When the power fails, an operator pushes a rod against this pin to shift a hydraulic spool through the solenoid's armature. It runs in a 6 mm hole in a stainless end piece, 14.9 mm long from the outer tip to a 16.5 mm chamber; there the armature's back lies 20.4 mm below the tip at rest, comes out to 17.4 mm when the opposite coil works, and must be pushed in to 23.4 mm. A spring 9 mm across, in a 9.5 mm bore in the armature's back, returns the pin with about 18 N, and a 3.5 x 1.5 mm O-ring keeps the oil in; expect about 190 N by hand, 50 bar peaks from inside, rain and dirt outside, and a need for 16,000 a year.

The pin has to take a push of 190 N, stay oil-tight and never leave its hole. It is turned from C360 brass, which cuts fast, doesn't rust and slides in stainless steel without seizing.

An 11.5 mm head traps it inside and bridges the armature's 9.5 mm bore, so it pushes on solid steel and also holds the spring. The head is 1.5 mm thick, which leaves 1 mm to an armature that is pushed back.

The shank is 5.94 mm across and stands 1.5 mm proud at rest. Full travel is 7 mm, 4 mm free and 3 mm of stroke, so its end finishes 5.5 mm down the hole; a dimple keeps the rod centred.

The O-ring groove starts 10.5 mm from the head's stop face and so stays in the hole all the way. Its 3.5 mm root squeezes the cord by 17% and carries 190 / 9.6 = 20 N/mm².

The part in build123d (millimetres):

```python
"""Override pin.

Z = 0 is the head's inner face, 16.4 mm below the hole's outer tip at rest; Z points outward.
END_AT, ARMATURE_AT and OVERRIDE_AT are distances out from the face of the valve's body.
"""

from build123d import *

STROKE = 3
FLANGE_T = 10
TUBE_L = 15
TUBE_AT = 32
POLE_AT = 37
ARMATURE_L = 25
SPARE = 1
SHIM_T = 0.1
END_L = 38.5
OVERRIDE_D, OVERRIDE_HEAD, OVERRIDE_PROUD, DIMPLE_D = 6, (11.5, 1.5), 1.5, 2.5  # the head, which pushes the armature
OVERRIDE_SEAL, OVERRIDE_GROOVE = (3.5, 1.5), 12
SMALL_SEAL_W = 2  # grooves for 1.5 mm cords
END_AT = FLANGE_T + TUBE_AT + TUBE_L
ARMATURE_AT = FLANGE_T + POLE_AT + STROKE + SHIM_T
OVERRIDE_AT = ARMATURE_AT + ARMATURE_L + STROKE + SPARE
CUT = Mode.SUBTRACT


def turned(outline, mode=Mode.ADD):
    """Revolves an outline of (diameter, z) about Z."""
    points = [(0, outline[0][1]), *((d / 2, z) for d, z in outline), (0, outline[-1][1])]
    with BuildSketch(Plane.XZ) as half:
        Polygon(*dict.fromkeys(points), align=None)
    revolve(half.sketch, Axis.Z, mode=mode)


def groove(root, start, width):
    with BuildSketch(Plane.XY.offset(start)) as ring:
        Circle(root)
        Circle(root / 2, mode=CUT)
    extrude(ring.sketch, width, mode=CUT)


OVERRIDE_L = END_AT + END_L + OVERRIDE_PROUD - OVERRIDE_AT
OVERRIDE = [(OVERRIDE_HEAD[0], 0), OVERRIDE_HEAD, (OVERRIDE_D - 0.06, OVERRIDE_HEAD[1]),
            (OVERRIDE_D - 0.06, OVERRIDE_L - 0.4), (OVERRIDE_D - 0.8, OVERRIDE_L)]

with BuildPart() as part:
    turned(OVERRIDE)
    groove(OVERRIDE_SEAL[0], OVERRIDE_GROOVE, SMALL_SEAL_W)
    turned([(0, OVERRIDE_L - DIMPLE_D / 2), (DIMPLE_D, OVERRIDE_L)], CUT)

result = part.part
```
